A 100 W foil heater is stuck under a heating plate. Where foil lifts, it overheats and burns out, so something must press it upwards for good, all over except where wires pass, at up to 130 °C and 15 g of shaking.

The foil is 92 x 56 x 0.3 with 3 mm corners. From its centre: a thermal cut-out, 32 x 17 over its flange, must touch the heating plate through a 36 x 20 slot in the foil. A 4 mm sensor enters the plate at (0,−16), through a 7 mm hole. M3 threads in the heating plate are at (±36,±18), and the foil has 3.4 mm holes there. The heater's leads leave downwards at (±18,−20), and two thin wires pass the edge at (0,−28). The surrounding frame leaves 0.7 mm all round. We make 2,000 a year.

The foil needs pressure nearly everywhere, so the plate repeats its outline and openings: the 36 x 20 slot, the 7 mm sensor hole and four 3.4 mm screw holes. Three more openings, 8 mm across, clear the two soldered leads and, as a half-round notch in the edge, the passing wires. A lead trapped between plate and foil would hold them apart.

I choose 2 mm aluminium. It is stiff enough to press between the screws too, given a soft pad, and adds only about 23 g to a part that is shaken at 15 g. The four screws stand 72 x 36 apart, and without a pad each presses only a patch about 10 mm across: the plate merely lies against the rest of the foil, and any bow in the sheet leaves a gap there. So I put a pad of soft silicone foam between plate and foil, 1.5 mm thick, good for 200 °C and cut to the plate's shape. It weighs about 2 g. Solid silicone would bulge out by more than the frame's 0.7 mm. The screws are thread-locked; they squeeze the foam to about 1 mm beside them and, as the plate bends a little, to about 1.2 mm midway. Once all four heads touch the plate, each screw gets one full turn more, which at M3's pitch is 0.5 mm. Squeezed by a third, such foam presses with about 0.03 N/mm². Each 18 mm strip beside the slot then carries 0.54 N per mm of length and bends by about 0.2 mm between the screws, so midway the foam is still squeezed by 1.5 − 1.2 = 0.3 mm and follows a slight bow too. M3 x 6 screws still hold in 6 − 2 − 1 − 0.3 = 2.7 mm of thread, and the plate, 1 mm lower for the pad, stays 2.5 mm clear of the plug below it.

It is a flat part with no bends, so a laser cuts it complete and no tool is needed. Every hole is wider than the sheet is thick. The edges are deburred afterwards, because a burr would cut the pad and the wires.

CAD program (CadQuery, mm):

```python
"""Backing plate. Through a soft pad, it presses the whole heater against the heating plate."""

import cadquery as cq


def four(x, y, about=(0, 0)):
    return [(about[0] + i * x, about[1] + j * y) for j in (-1, 1) for i in (-1, 1)]


M3_HOLE = 3.4
HEATER, HEATER_R, HEATER_LEADS, BACKING_T, BACKING_SCREWS = (92, 56, 0.3), 3, [(-18, -20), (18, -20)], 2, four(36, 18)
SENSOR = (0, -16)

# The pad between plate and foil, 1.5 of soft silicone foam, is cut to this same plan

plate = (
    cq.Workplane("XY")
    .box(HEATER[0], HEATER[1], BACKING_T, centered=(True, True, False))
    .edges("|Z")
    .fillet(HEATER_R)
    .faces(">Z")
    .workplane(origin=(0, 0, 0))
    .slot2D(36, 20)  # for the cut-out
    .cutThruAll()
    .pushPoints([SENSOR])
    .hole(2 * 3.5)
    .pushPoints(BACKING_SCREWS)
    .hole(M3_HOLE)
    .pushPoints([*HEATER_LEADS, (0, -HEATER[1] / 2)])
    .hole(2 * 4)  # for the heater's leads and, at the edge, the two thin wires
)

result = plate
```
